An industrial arm turns on its base through a servo motor, this pinion, a large centre gear and a 31:1 reducer. Distances run down from the motor's flange face.

- Motor shaft: Ø35, 65 long, with a 10 mm wide key to DIN 6885.
- Centre gear: module 3, 139 teeth, 20° pressure angle, spur; its teeth lie from 82 to 108. Its axis is 241.5 from the motor's.
- The motor goes in with the pinion on it, through a Ø84 hole.
- Torque: 40 N m continuous, 110 N m peak, in both directions.
- Fitting must put no axial force through the motor's bearings.
- The load is up to 3 m from the arm's turning axis; gear play may move it by 0.2 mm at most.
- Runs in oil. 300 a year.

The centre distance leaves 22 teeth: 2 × 241.5 / 3 − 139. The shaft ends 17 mm short of the centre gear, so the pinion is a 104 mm long sleeve that carries its teeth beyond the shaft. Its Ø53 hub grips the shaft, and its Ø72 tip passes the Ø84 hole.

Peak tooth force is 110 / 0.033 = 3.3 kN. On 26 mm of shared width that bends a tooth by about 130 MPa, which suits carburised 16MnCr5. The teeth are 30 wide, 2 over at each end.

The bore is 0.04 under the shaft. At 180 °C it grows 0.064, so the pinion slides on without force. A keyway carries the torque, and an M10 set screw through the hub locks it.

Hobbed teeth are enough. Their 0.30 of play, at the centre gear's 208.5 radius and divided by 31, moves a load 3 m out by 0.14 mm.

The model, in build123d:

```python
"""Axis 1 pinion. Z points up along the motor's axis, and the motor's flange face is at z = 472."""

from math import acos, cos, hypot, pi, radians, sin, tan
from typing import NamedTuple
from build123d import *

STOCK = 3  # on machined faces of castings
LEAD = 1  # lead-in chamfer
TIGHT = 0.04
PITCH = {4: 0.7, 5: 0.8, 6: 1, 8: 1.25, 10: 1.5, 12: 1.75, 16: 2, 20: 2.5, 24: 3}
CLEAR = {4: 4.5, 5: 5.5, 6: 6.6, 8: 9, 10: 11, 12: 13.5, 16: 17.5}
CONE = {5: 11.2, 6: 13.44}  # ISO 10642 heads
KEY = {19: (6, 12.3), 24: (8, 15.3), 30: (8, 18.3), 35: (10, 20.8)}  # DIN 6885: width, and the keyway's floor from the axis
MAIN_MOTOR = dict(side=180, length=280, notch=37, flange=18, pilot=114.3, circle=100, screw=12, shaft=35, stub=65, seal="Motor O-ring", power="M23")  # servo frame 180
SEAT_CORNER = 25
MODULE_1 = 3
PINION_1 = 22
BACKLASH = 0.15
Y = Vector(0, 1, 0)
Z = Vector(0, 0, 1)


def on(point, way, x_dir=None):
    """The place whose origin is point and whose Z is way."""
    return Plane(point, x_dir=x_dir, z_dir=way).location


class Cut(NamedTuple):
    """A set of like features. kind: face, square (a face of that side), bore, drill, sink (flat-bottomed), cone (countersunk, for a screw of that size), ream or tap. way points out of the metal;
    a face takes depth off above its points, all others go depth below them; cored is the diameter that is open already."""

    kind: str
    way: Vector
    points: list
    d: float
    depth: float = STOCK + 1
    cored: float = 0

    def places(self, lift=0):
        return [on(Vector(point) + self.way * lift, self.way) for point in self.points]

    def threads(self):
        return [{"male": False, "d": self.d, "pitch": PITCH[self.d], "from": Vector(p), "to": Vector(p) - self.way * self.depth} for p in self.points]


def outline(corners, eyes=(), blend=0):
    """A sketch through corners (u, v) or (u, v, radius), with round eyes (u, v, radius) blended into it."""
    if sum(a[0] * b[1] - a[1] * b[0] for a, b in zip(corners, [*corners[1:], corners[0]])) < 0:
        corners = corners[::-1]
    with BuildSketch() as sketch:
        with BuildLine():
            Polyline([c[:2] for c in corners], close=True)
        make_face()
        for u, v, radius in (c for c in corners if len(c) == 3):
            fillet(sketch.vertices().sort_by_distance((u, v, 0))[0], radius)
        for u, v, radius in eyes:
            with Locations((u, v)):
                Circle(radius)
        if blend:
            straight_ends = [end for edge in sketch.edges().filter_by(GeomType.LINE) for end in edge.vertices()]
            fillet([p for p in straight_ends if any(abs(hypot(p.X - u, p.Y - v) - r) < 1e-4 for u, v, r in eyes)], blend)
    return sketch.sketch


def oblong(u0, u1, v0, v1, radius):
    return outline([(u0, v0, radius), (u1, v0, radius), (u1, v1, radius), (u0, v1, radius)])


def both_sides(half):
    """Corners that are symmetric about the u axis, from those of one side."""
    return [(c[0], -c[1], *c[2:]) for c in half] + [c for c in reversed(half) if c[1]]


def prism(sketch, plane, start, end):
    with BuildPart() as part:
        extrude(plane.offset(start) * sketch, end - start, dir=plane.z_dir)
    return part.part


def section(profile):
    """The half section through (radius, z) or (radius, z, chamfer)."""
    with BuildSketch() as sketch:
        with BuildLine():
            Polyline([c[:2] for c in profile], close=True)
        make_face()
        for r, z, size in (c for c in profile if len(c) == 3):
            chamfer(sketch.vertices().sort_by_distance((r, z, 0))[0], size)
    return Plane.XZ * sketch.sketch


def turned(profile, place=Location()):
    with BuildPart() as part:
        revolve(section(profile), Axis.Z)
    return place * part.part


def machine(cuts):
    """Takes the features out of the part that is being built."""
    tools = []
    for cut in cuts.values():
        r, deep = cut.d / 2, -cut.depth
        if cut.kind == "face":
            wall = [(r, 0), (r, cut.depth)]
        elif cut.kind == "cone":
            head, shank = CONE[cut.d] / 2, CLEAR[cut.d] / 2
            wall = [(head, 0), (shank, shank - head), (shank, deep)]
        elif cut.kind == "bore":
            wall = [(r + LEAD, 0), (r, -LEAD), (r, deep)]
        elif cut.kind == "tap":
            core = r - PITCH[cut.d] / 2
            wall = [(r, 0), (r, deep), (core, deep), (core, deep - 3 * PITCH[cut.d])]
        else:
            wall = [(r, 0), (r, deep)]
        point = r / tan(radians(59)) if cut.kind == "drill" and (cut.d > 26 or cut.d < 12 and cut.depth > 100) else 0
        tool = prism(oblong(-r, r, -r, r, SEAT_CORNER), Plane.XY, 0, cut.depth) if cut.kind == "square" else turned([(0, 0), *wall, (0, wall[-1][1] - point)])
        tools += [place * tool for place in cut.places()]
    add(tools, mode=Mode.SUBTRACT)


def teeth(module, count, backlash):
    """An involute spur gear of 20 degrees, with a tooth on +X."""
    pitch = module * count / 2
    base, root, tip = pitch * cos(radians(20)), pitch - 1.25 * module, pitch + module

    def flank(r, side, k):
        roll = acos(min(base / r, 1))
        half = (pi * module / 2 - backlash) / (2 * pitch) + tan(radians(20)) - radians(20) - tan(roll) + roll
        return r * cos(2 * pi * k / count + side * half), r * sin(2 * pi * k / count + side * half)

    start = max(base, root)
    radii = [start + (tip - start) * share for share in (0, 0.1, 0.3, 0.6, 1)]
    edges = []
    for k in range(count):
        for side in (-1, 1):
            edges.append(Edge.make_spline([Vector(flank(r, side, k)) for r in radii]))
            if base > root:
                edges.append(Edge.make_line(flank(root, side, k), flank(base, side, k)))
        edges.append(Edge.make_three_point_arc(*(flank(tip, side, k) for side in (-1, 0, 1))))
        edges.append(Edge.make_three_point_arc(flank(root, 1, k), flank(root, 0, k + 0.5), flank(root, -1, k + 1)))
    return Face(Wire(edges))


def keyway(shaft, start, end, slack=0):
    """The keyway for that shaft on +X; with slack, its key."""
    width, floor = KEY[shaft]
    return prism(outline(both_sides([(0, width / 2 - slack / 10), (floor - slack, width / 2 - slack / 10)])), Plane.XY, start, end)


MOTOR_1_FACE = 472
GEARS_1 = (364, 390)
PINION_1_HUB = 26.5
PINION_1_CUTS = {"set screw": Cut("tap", Y, [(0, PINION_1_HUB, MOTOR_1_FACE - 35)], 10, PINION_1_HUB - MAIN_MOTOR["shaft"] / 2 + 4)}


def pinion_1_blank():
    tip, bore, top = MODULE_1 * (PINION_1 / 2 + 1), (MAIN_MOTOR["shaft"] - TIGHT) / 2, MOTOR_1_FACE - 6
    return [(bore, GEARS_1[0] - 2, LEAD), (tip, GEARS_1[0] - 2), (tip, GEARS_1[1] + 2), (PINION_1_HUB, GEARS_1[1] + 2), (PINION_1_HUB, top, LEAD), (bore, top, LEAD)]


def geared(profile, module, count, shaft=None, backlash=BACKLASH):
    """A turned blank with its teeth, and a keyway for that shaft."""
    low, high = min(c[1] for c in profile) - 1, max(c[1] for c in profile) + 1
    tip = module * (count / 2 + 1)
    start, end = sorted(c[1] for c in profile if c[0] == tip)
    rim = tip - 3 * module
    with BuildPart() as part:
        with BuildSketch(Plane.XY.offset(start)):
            add(teeth(module, count, backlash))
            Circle(rim, mode=Mode.SUBTRACT)
        extrude(amount=end - start, dir=Z)
        revolve(section([(min(c[0], rim), *c[1:]) for c in profile]), Axis.Z)
        if shaft:
            add(keyway(shaft, low, high), mode=Mode.SUBTRACT)
    return part.part


with BuildPart() as part:
    add(geared(pinion_1_blank(), MODULE_1, PINION_1, MAIN_MOTOR["shaft"]))
    machine(PINION_1_CUTS)

result = part.part
```
